Under a small steel shelf, a belt pulley turns on the end of a shaft. An upright plate closes its back and two cheek plates its sides. The front and underside are still open to fingers.

- Datum: the shelf's underside and the upright's rear face, in mm; x runs outward along the shaft, y sideways from it.
- The upright is 6.35 thick. The cheeks' inner faces are at y = ±55.
- The shaft's axis is 45.7 below the shelf. The pulley is 79 across, from x = 18 to 51, and the shaft ends at x = 53.
- Shelf and plates can be shifted 3 up or down against the shaft, to tension the belt.
- M6 threads in the shelf at x = 76, y = ±35, reached from below.
- Speed 8 rpm, no load but a knock.
- Forty are needed each year.

Two open sides call for one strip with two bends. A wall hangs in front of the shaft's end at x = 60, and a lip runs back under the pulley to x = 11, close to the upright.

The lip lies 90 mm below the shelf, 4.9 mm under the pulley. If the shelf is raised by its full 3 mm, 1.9 mm still remains. The wall clears the shaft's end by 6 mm. The strip is 102 mm wide, so it slips between the cheeks with 4 mm on each side.

The fixing flange is bent outward, away from the pulley. Its two 6.6 mm holes therefore lie in front of the wall, where a key reaches the screws from below with the guard in place.

The strip is 1.9 mm DC01 sheet, cut by laser and bent on the brake. The lip is held only by the wall. The two bends run across the strip and don't stiffen it against a push on the lip, so the sheet's own thickness has to do it. A push of 50 N up on the lip's edge lifts it a little over 1 mm, at about 40 N/mm² in the sheet. It stays off the pulley and springs back, which is enough for a knock.

CAD program (OpenSCAD, mm):

```openscad
// Pulley guard, drawn upside down: z points down from the shelf's underside.

$fn = 96;
eps = 0.01;

CLEAR = 6.6;  // M6
APRON_T = 1.9;
APRON_W = 102;
APRON_X = [11, 60, 88];  // x of its lip, its wall and its flange's end
APRON_DROP = 91;
APRON_SCREW = [76, 35];
GUARD_BEND = 2;

lip = APRON_X[0];
wall = APRON_X[1];
end = APRON_X[2];
half = APRON_T / 2;

inner = GUARD_BEND;
outer = GUARD_BEND + APRON_T;
flange_bend = [wall - half + outer, outer];
lip_bend = [wall + half - outer, APRON_DROP + half - outer];

function arc(centre, r, from, to, steps = $fn / 4) =
    [for (i = [0:steps])
        let (a = from + (to - from) * i / steps)
        centre + r * [cos(a), sin(a)]];

module profile() {
    polygon(concat(
        [[end, 0]],
        arc(flange_bend, outer, 270, 180),
        arc(lip_bend, inner, 0, 90),
        [[lip, APRON_DROP - half], [lip, APRON_DROP + half]],
        arc(lip_bend, outer, 90, 0),
        arc(flange_bend, inner, 180, 270),
        [[end, APRON_T]]
    ));
}

difference() {
    rotate([90, 0, 0])
        linear_extrude(height = APRON_W, center = true)
            profile();

    for (way = [-1, 1])
        translate([APRON_SCREW[0], way * APRON_SCREW[1], -eps])
            cylinder(d = CLEAR, h = APRON_T + 2 * eps);
}
```
